A mower's rear wheel turns on this axle, which also brings in 2 A of charging current from a ball on its outer end. Measured outward from the chassis wall, a sprung silver contact waits on the axis at -0.8 mm, to meet a press-in contact with a head 1 mm high and a 2 mm shank, 2 mm long. Ball bearings of 15 mm bore, 7 mm wide, start at 6 and 27.2 mm, and a 15 mm seal at 36.5 mm. Between the bearings a pulley from 14 to 27 mm has an 18.95 mm bore with flats 16.05 mm apart. The wheel's drive washer starts at 45 mm, and its hub (bore 15.12 mm, flats 13.1 mm apart) ends at 61 mm. An M12 washer of 2.5 mm and a 6 mm nut follow. The ball has an M6 thread and must keep the nut from working loose; a recess in its face, 11.5 mm wide and 1 mm deep, clears the end of the M12 thread, so that it bears on the nut. The belt brings up to 4 N m, in rain. We use 8,000 a year.

The axle is a wheel shaft and a conductor at once. Solid stainless 303 does both: its resistance from end to end is under 1 milliohm, so 2 A loses under 2 mV. It is turned in two chuckings and then milled for its flats.

The inner end narrows to an 8 mm pin. A 2 mm hole in its centre takes the silver contact. On the axis the contacts turn against each other without sliding.

A 19 mm collar spaces the bearings, and the pulley drives it by two flats. The 13 mm flats drive the wheel. The 15 mm part ends at 60.6 mm, 0.4 mm inside the hub, so the nut clamps the wheel.

Outside come an M12 thread and then an M6 stud of 1 mm pitch for the ball. The M12 has 1.75 mm pitch, so nut and ball can't unscrew together at the same rate, and the ball locks the nut.

The model, in FreeCAD:

```python
"""Charging axle."""

import math
import FreeCAD as App
import Part
from FreeCAD import Vector

WHEEL_FACE_Y = 174
RECESS_DEEP = 7
HUB_DEEP = 21.5
TUB_Y = 106
AXLE_D = 15
BEARING_W = 7
INNER_BEARING = 6
OUTER_BEARING = 27.2
COLLAR_D = 19
COLLAR_FLATS = 16
WHEEL_FLATS = 13
WASHER_T = 1.5
HUB_SEAT = WHEEL_FACE_Y - RECESS_DEEP - TUB_Y
AXLE_END = HUB_SEAT - 0.4  # short of the hub's face, so that the nut clamps the wheel
WHEEL_STOP = WHEEL_FACE_Y - HUB_DEEP - WASHER_T - TUB_Y
AXLE_START = 3.5
PIN_D, PIN_END, NUT_END, STUD_END = 8, 0.2, HUB_SEAT + 8.5, HUB_SEAT + 16.7
PULLEY_AT = 14
RIVET_D = 4
RIVET_SHANK = 2
RIVET_L = 2
RIVET_SEAT_DEEP = RIVET_L + 1


def tan(degrees):
    return math.tan(math.radians(degrees))


def turned(outline):
    """The solid of revolution of an outline in radius and height."""
    points = [Vector(r, 0, z) for r, z in outline]
    face = Part.Face(Part.makePolygon(points + points[:1]))
    return face.revolve(Vector(0, 0, 0), Vector(0, 0, 1), 360)


COLLAR_FROM, COLLAR_TO = INNER_BEARING + BEARING_W, OUTER_BEARING
JOURNAL_R, COLLAR_R = AXLE_D / 2, COLLAR_D / 2
AXLE_MIDDLE = [(JOURNAL_R - 0.5, AXLE_START), (JOURNAL_R, AXLE_START + 1), (JOURNAL_R, COLLAR_FROM), (COLLAR_R, COLLAR_FROM), (COLLAR_R, COLLAR_TO - 1), (COLLAR_R - 0.5, COLLAR_TO),
               (JOURNAL_R, COLLAR_TO), (JOURNAL_R, AXLE_END - 1), (JOURNAL_R - 0.5, AXLE_END)]
CHARGING_PIN = [(0, PIN_END), (RIVET_D / 2 + 0.5, PIN_END), (PIN_D / 2, PIN_END + 2), (PIN_D / 2, AXLE_START)]
CHARGING_END = [(4.7, AXLE_END), (4.7, HUB_SEAT + 2.3), (6, HUB_SEAT + 2.3), (6, NUT_END - 1.2), (5, NUT_END - 0.2), (2.3, NUT_END - 0.2), (2.3, NUT_END + 1.4), (3, NUT_END + 1.4), (3, STUD_END - 0.7), (2.3, STUD_END), (0, STUD_END)]


def axle_flats():
    """What is milled off an axle: two flats for the pulley and two for the wheel."""
    return [Part.makeBox(4, COLLAR_D, end - start, Vector(k * (flats / 2 + 2) - 2, -COLLAR_D / 2, start))
            for k in (-1, 1) for flats, start, end in ((COLLAR_FLATS, PULLEY_AT, COLLAR_TO), (WHEEL_FLATS, WHEEL_STOP, AXLE_END))]


def make_charging_axle():
    seat, floor = RIVET_SHANK / 2, PIN_END + RIVET_SEAT_DEEP
    axle = turned([*CHARGING_PIN, *AXLE_MIDDLE, *CHARGING_END])
    axle = axle.cut(turned([(0, PIN_END), (seat, PIN_END), (seat, floor), (0, floor + seat / tan(59))]))
    for flat in axle_flats():
        axle = axle.cut(flat)
    return axle.removeSplitter()


result = make_charging_axle()
Part.show(result)
```
